We need the fixed inner race of a truck wheel bearing, 200,000 a year. Heights count from its back face along the bearing axis. It slides on a 66.675 mm spindle (bore +0.013/-0), against a shoulder with a 3.5 mm fillet, and is 36.678 mm wide.

Eighteen tapered rollers run on it, large ends toward the back: 15.8 mm across there, 27.1 mm long, with 0.8 mm corners. Their inner lines lie at 9.395° to the axis, aim at a point on it at height 254.23 mm, and begin 251.17 mm from that point. The large end is a sphere of 200.93 mm radius.

Each roller presses with up to 7 kN, 14 kN in blows, and 6% of that pushes it backwards. The ring must also keep loose rollers from sliding off forwards; they can lift 0.57 mm. At assembly their small ends tip out 0.95 mm. The cage leaves 105 mm free at the back and 82 mm at the front.

The rollers fix the raceway's angle and place, and the spindle fixes the bore, so the wall is thin: 3.0 mm at its weakest. Blows on that wall call for a hard skin on a soft core, hence 16MnCr5, forged, turned, carburized and ground.

The large rib is 89 mm across and rises 3.5 mm above the raceway. Its face is square to the raceway and meets the rollers' spherical ends 1.6 mm up, clear of their corners and of its own edge.

The small rib, 75 mm across, rises 1.0 mm. That is more than the 0.57 mm a loose roller can lift, yet with its edge rounded to 0.2 mm it passes the tipped rollers. It stands 0.3 mm off the seated ones, so only the large rib guides them.

An undercut 1.6 mm wide and 0.25 mm deep at each end of the raceway gives the grinding wheel its run-out. The back corner's 4.5 mm radius clears the spindle fillet, even after bore and face are ground.

The model, in CadQuery:

```python
"""Inner ring."""

from math import asin, cos, radians, sin, sqrt
import cadquery as cq

BORE = 66.675  # 2.625 in spindle seat, inch class 4
WIDTH = 36.678
SMALL_RIB_D = 75
LARGE_RIB_D = 89
BACK_R = 4.5  # clears a spindle fillet of 0.14 in once bore and face are ground
FRONT_R = 1
EDGE_R = 0.5
TIP_R = 0.2  # edge of each rib face
RIB_GAP = 0.3  # from a seated roller to the small rib
RELIEF_W = 1.6  # undercut at each end of the raceway
RELIEF_FLOOR = 1.2
RELIEF_DEPTH = 0.25
RELIEF_R = 0.5
OVER_ROLLERS = 113  # diameter over the large ends
CREST_Z = 9.5  # height of that diameter
CUP_ANGLE = radians(13)
ROLLER_D = 15.8
ROLLER_L = 27.1
SLANT = OVER_ROLLERS / 2 / sin(CUP_ANGLE)
APEX_Z = CREST_Z + SLANT * cos(CUP_ANGLE)
TAPER = asin(ROLLER_D / 2 / SLANT)
TILT = CUP_ANGLE - TAPER
RACE_ANGLE = TILT - TAPER
END_R = 0.8 * SLANT  # sphere of the large end
END_CENTRE = sqrt(END_R**2 - (ROLLER_D / 2) ** 2)
LARGE_RIB = (SLANT * cos(TAPER) - END_CENTRE) * cos(TAPER) + END_R  # from the apex; it touches that sphere
SMALL_RIB = SLANT - ROLLER_L / cos(TAPER) - RIB_GAP


def race(along, above=0):
    """Radius and height of a point so far from the apex along the raceway, and so far above it."""
    return (along * sin(RACE_ANGLE) + above * cos(RACE_ANGLE),
            APEX_Z - along * cos(RACE_ANGLE) + above * sin(RACE_ANGLE))


def rib_tip(along, d):
    """Where a rib face, square to the raceway, reaches the diameter d."""
    return race(along, (d / 2 - race(along)[0]) / cos(RACE_ANGLE))


def outline(corners):
    """A sketch through corners (x, y); a third number is that corner's radius."""
    points = [corner[:2] for corner in corners]
    sketch = cq.Sketch().polygon(points + points[:1])
    for x, y, *radius in corners:
        if radius:
            sketch.reset().vertices(cq.selectors.NearestToPointSelector((x, y, 0))).fillet(*radius)
    return sketch.reset()


section = outline([
    (BORE / 2, 0, BACK_R), (LARGE_RIB_D / 2, 0, EDGE_R), (*rib_tip(LARGE_RIB, LARGE_RIB_D), TIP_R),
    (*race(LARGE_RIB, -RELIEF_DEPTH), RELIEF_R), (*race(LARGE_RIB - RELIEF_FLOOR, -RELIEF_DEPTH), RELIEF_R),
    race(LARGE_RIB - RELIEF_W), race(SMALL_RIB + RELIEF_W),  # the raceway is ground with its crown, but drawn straight
    (*race(SMALL_RIB + RELIEF_FLOOR, -RELIEF_DEPTH), RELIEF_R), (*race(SMALL_RIB, -RELIEF_DEPTH), RELIEF_R),
    (*rib_tip(SMALL_RIB, SMALL_RIB_D), TIP_R), (SMALL_RIB_D / 2, WIDTH, EDGE_R), (BORE / 2, WIDTH, FRONT_R)])

result = cq.Workplane("XZ").placeSketch(section).revolve(360, (0, 0, 0), (0, 1, 0))
```
